This is the body of a hand-held pipette, 20,000 a year, autoclaved at 121 °C. Heights count from its lower end: a cylinder (barrel Ø13, two 5 mm latches) and two 6 mm ejector legs (outside Ø22.4, necked to Ø20.4 at the web, travel 7) pass a 2 mm web at 15 to 17, whose underside stops the cylinder's wings and the legs' hooks; the drive's guide rests at 60, is centred by its Ø22.6 flange at 81 and clips in at 78.5; the ejector collar's Ø24.7 neck must stop at 105, its rim comes down to 113.7, and a Ø22.9 sleeve slides in the lowest 9.5. A cover 15.5 × 95 lies in front, centred at 56.5, over finger access to a ring at 88 to 100; behind, a grip's claws and latch fit a T-rail (head 5.2 × 1, top 15.8 from the axis, neck 2.4), and grip, guide, cylinder and collar each load the body with 50 N.

The worst load is the grip's 50 N on the rail. It lands on the square end of a 4 mm piece of rail below the latch's gap, 2.65 mm out from the wall, and bends that foot with 50 × 2.65 / 4.9 = 27 MPa. PP yields near 30 MPa, so I take PVDF, which yields near 50 and survives the autoclave.

It is injection moulded. Two cores meet at the web, and both bores have half a degree of draft toward it. Funnels in the web steer the ejector legs through.

Four ribs, 1.2 mm thick, rise from the web to 60 and carry the guide; 50 N on their 6.4 mm² is 8 MPa. The wall steps inward at 105 to stop the collar, except in two grooves that let the legs by. A window of 14 × 19 gives a fingertip access to the ring. The outside is Ø27.2 and 113.5 high, which stays 0.2 below the collar's rim.

CAD program (CadQuery, mm):

```python
"""Housing. Heights here count from the end of the pipette's tip cone, 93 mm below the housing's lower end."""

import math

import cadquery as cq

DRAFT = 0.009  # half a degree, on cores and walls
PLAY = 0.1  # a side, between mouldings
SNUG = 0.05  # a side, where one piece centres another
CLICK = 0.2  # over-travel that lets a catch click in
HOUSING_R, HOUSING_Z, HOUSING_TOP = 13.6, 93, 206.5
MOUTH_R, FOOT_R = 12.5, 13.2
FOOT_BORE_R, RECESS_R = 11.8, 12.65
PANEL_W, PANEL_L, PANEL_Z, PANEL_CORNER = 15.5, 95, 149.5, 2.5
STEP_Z, PAD, GROOVE_W = 198, 0.85, 17.5  # wall behind the recesses, grooves for the link
BULKHEAD_Z, BULKHEAD_TOP, LEDGE_R = 108, 110, 10.4  # the volume unit latches on it, the link hooks under its ledges
RIB_X, RIB_Y, RIB_T = 5, 8.6, 1.2  # four ribs carry the guide
HOOK_W = 5.4
HOOK_REACH = PANEL_L / 2 - 2
WINDOW_W, WINDOW_H = 14, 19  # a fingertip reaches the lock ring through it
GRIP_Z = 118.5
RAIL_Z = 120
RAIL_TOP = 192
RAIL_LEAD = 2
RAIL_EASE = 0.5
RAIL_W, RAIL_NECK, RAIL_HEAD_Y, RAIL_Y = 5.2, 2.4, 14.8, 15.8  # its section
CATCH_Z, CATCH_L = 124, 5.5  # gap in the rail; its square end takes the push that mounts a tip
HEIGHT = 248
LEG_W = 6
BARREL_R = 6.5
LATCH_W = 5
LATCH_R = 9.7
GUIDE_Z = 153
CLIP_W = 4
CLIP_Z = 169
CLIP_TOP = 171.5
CLIP_WINDOW_Z, CLIP_WINDOW_TOP = CLIP_Z - CLICK, CLIP_TOP + CLICK


def turned(*corners):
    """A solid of revolution about Z through corners (radius, z)."""
    return cq.Workplane("XZ").polyline(corners).close().revolve(360, (0, 0, 0), (0, 1, 0))


def rounded_block(width, height, corner, z, depth):
    """A block with rounded corners, centred at height z, from the axis towards -Y."""
    return (
        cq.Workplane("XZ", origin=(0, 0, z))
        .rect(width, height)
        .extrude(depth)
        .edges("|Y")
        .fillet(corner)
    )


def bore_r(z):
    """Radius of the housing's drafted bore."""
    return MOUTH_R - DRAFT * (HOUSING_TOP - z)


def pad_r(z):
    """Radius of the bore behind the two recesses."""
    return bore_r(z) - PAD


def foot_r(z):
    """Radius of the bore below the bulkhead."""
    return FOOT_BORE_R - DRAFT * (z - HOUSING_Z)


def groove_section(z):
    """The bore at height z, with grooves for the link's legs."""
    bore, pad = bore_r(z), pad_r(z)
    y = GROOVE_W / 2 - DRAFT * (STEP_Z - z)
    bore_x, pad_x = math.sqrt(bore**2 - y**2), math.sqrt(pad**2 - y**2)
    return (
        cq.Workplane("XY", origin=(0, 0, z))
        .moveTo(bore_x, -y)
        .threePointArc((bore, 0), (bore_x, y))
        .lineTo(pad_x, y)
        .threePointArc((0, pad), (-pad_x, y))
        .lineTo(-bore_x, y)
        .threePointArc((-bore, 0), (-bore_x, -y))
        .lineTo(-pad_x, -y)
        .threePointArc((0, -pad), (pad_x, -y))
        .close()
        .val()
    )


def funnel_section(z, flare):
    """The way for the link's legs through the bulkhead at height z."""
    r, y = LEDGE_R + flare, LEG_W / 2 + 2 * PLAY + flare
    x = math.sqrt(r**2 - y**2)
    return (
        cq.Workplane("XY", origin=(0, 0, z))
        .moveTo(x, -y)
        .threePointArc((r, 0), (x, y))
        .lineTo(-x, y)
        .threePointArc((-r, 0), (-x, -y))
        .close()
        .val()
    )


def housing_upper_room():
    """The inside of the housing above its bulkhead."""
    room = turned((0, STEP_Z), (bore_r(STEP_Z), STEP_Z), (MOUTH_R, HOUSING_TOP), (0, HOUSING_TOP))
    room = room.union(cq.Solid.makeLoft([groove_section(z) for z in (BULKHEAD_TOP, STEP_Z)], True))

    # ribs
    rib_h = GUIDE_Z - BULKHEAD_TOP
    spread = 2 * rib_h * math.tan(math.radians(0.6))
    ribs = (
        cq.Workplane("XY", origin=(0, 0, BULKHEAD_TOP))
        .rarray(2 * RIB_X, 2 * RIB_Y + 3, 2, 2)
        .rect(RIB_T + spread, 3 + spread)
        .extrude(rib_h, taper=0.6)
    )
    room = room.cut(ribs)

    # funnels for the legs
    funnels = [
        funnel_section(z, flare)
        for z, flare in ((BULKHEAD_Z, 0), (BULKHEAD_Z + 0.5, 0), (BULKHEAD_TOP, 1))
    ]
    room = room.union(cq.Solid.makeLoft(funnels, True))

    # way for latches and barrel
    bulkhead = cq.Workplane("XY", origin=(0, 0, BULKHEAD_Z))
    thickness = BULKHEAD_TOP - BULKHEAD_Z
    latches = (
        bulkhead.circle(LATCH_R + PLAY)
        .extrude(thickness)
        .intersect(
            cq.Workplane("XY", origin=(0, 0, BULKHEAD_Z))
            .rect(LATCH_W + 4 * PLAY, 2 * HOUSING_R)
            .extrude(thickness)
        )
    )
    barrel = cq.Workplane("XY", origin=(0, 0, BULKHEAD_Z)).circle(BARREL_R + SNUG).extrude(thickness)
    return room.union(latches.union(barrel))


def housing_lower_room():
    """The inside of the housing below its bulkhead."""
    return turned((0, HOUSING_Z), (FOOT_BORE_R, HOUSING_Z), (foot_r(BULKHEAD_Z), BULKHEAD_Z), (0, BULKHEAD_Z))


def rail_section(play, z):
    """The T-rail at height z; with play less than none, its lead-in."""
    half = [
        (RAIL_NECK / 2 + play, RECESS_R - 0.5),
        (RAIL_NECK / 2 + play, RAIL_HEAD_Y - play),
        (RAIL_W / 2 + play, RAIL_HEAD_Y - play),
        (RAIL_W / 2 + play, RAIL_Y),
    ]
    points = half + [(-x, y) for x, y in reversed(half)]
    return cq.Wire.makePolygon([cq.Vector(x, y, z) for x, y in points], close=True)


panel_top, gap_z = PANEL_Z + PANEL_L / 2, GRIP_Z + 3

profile = cq.Sketch().polygon(
    [
        (0, HOUSING_Z),
        (FOOT_R, HOUSING_Z),
        (HOUSING_R, HOUSING_Z + 4.5),
        (HOUSING_R, HOUSING_TOP),
        (0, HOUSING_TOP),
        (0, HOUSING_Z),
    ]
)
for u, v, radius in (
    (FOOT_R, HOUSING_Z, 0.3),
    (HOUSING_R, HOUSING_Z + 4.5, 60),
    (HOUSING_R, HOUSING_TOP, 0.6),
):
    profile = profile.reset().vertices(cq.NearestToPointSelector((u, v, 0))).fillet(radius)
profile = profile.reset()
housing = cq.Workplane("XZ").placeSketch(profile).revolve(360, (0, 0, 0), (0, 1, 0))

# panel's recess
recess = rounded_block(
    PANEL_W + 2 * PLAY, PANEL_L + 2 * PLAY, PANEL_CORNER + PLAY, PANEL_Z, HOUSING_R + 1
)
# air gap under the grip
air_gap = rounded_block(
    PANEL_W, panel_top - gap_z, PANEL_CORNER, (panel_top + gap_z) / 2, -HOUSING_R - 1
)
core = cq.Workplane("XY").circle(RECESS_R).extrude(HEIGHT)
housing = housing.cut(recess.cut(core)).cut(air_gap.cut(core))

# notch for the nail that lifts the panel
notch = cq.Workplane("XY").box(5, 5, 8).translate((0.45 - PANEL_W / 2 - 2.5, -9.5 - 2.5, PANEL_Z))
housing = housing.cut(notch)

# calibration window and slot for the panel's lower hook
housing = housing.cut(
    rounded_block(WINDOW_W, WINDOW_H, 3, PANEL_Z + HOOK_REACH - WINDOW_H / 2, HOUSING_R)
).cut(
    rounded_block(HOOK_W + 1, 2.2, 0.5, PANEL_Z - HOOK_REACH + 1.1, HOUSING_R)
)

# windows for the guide's clips
housing = housing.cut(
    cq.Workplane("XY", origin=(0, 0, CLIP_WINDOW_Z)).box(
        CLIP_W + 4 * PLAY, 2 * HOUSING_R, CLIP_WINDOW_TOP - CLIP_WINDOW_Z, centered=(True, True, False)
    )
)

# rail, open at the latch and the clip's window
for low, high in ((RAIL_Z, CATCH_Z), (CATCH_Z + CATCH_L, CLIP_WINDOW_Z), (CLIP_WINDOW_TOP, RAIL_TOP)):
    sections = [rail_section(-RAIL_EASE, low), rail_section(0, low + RAIL_LEAD), rail_section(0, high)]
    housing = housing.union(cq.Solid.makeLoft(sections, True))

# its end stop
housing = housing.union(
    cq.Workplane("XY", origin=(0, RECESS_R - 1, RAIL_TOP)).box(
        RAIL_W + 3, RAIL_Y - RECESS_R + 0.5, 2, centered=(True, False, False)
    )
)

housing = housing.cut(housing_upper_room()).cut(housing_lower_room())

result = housing
```
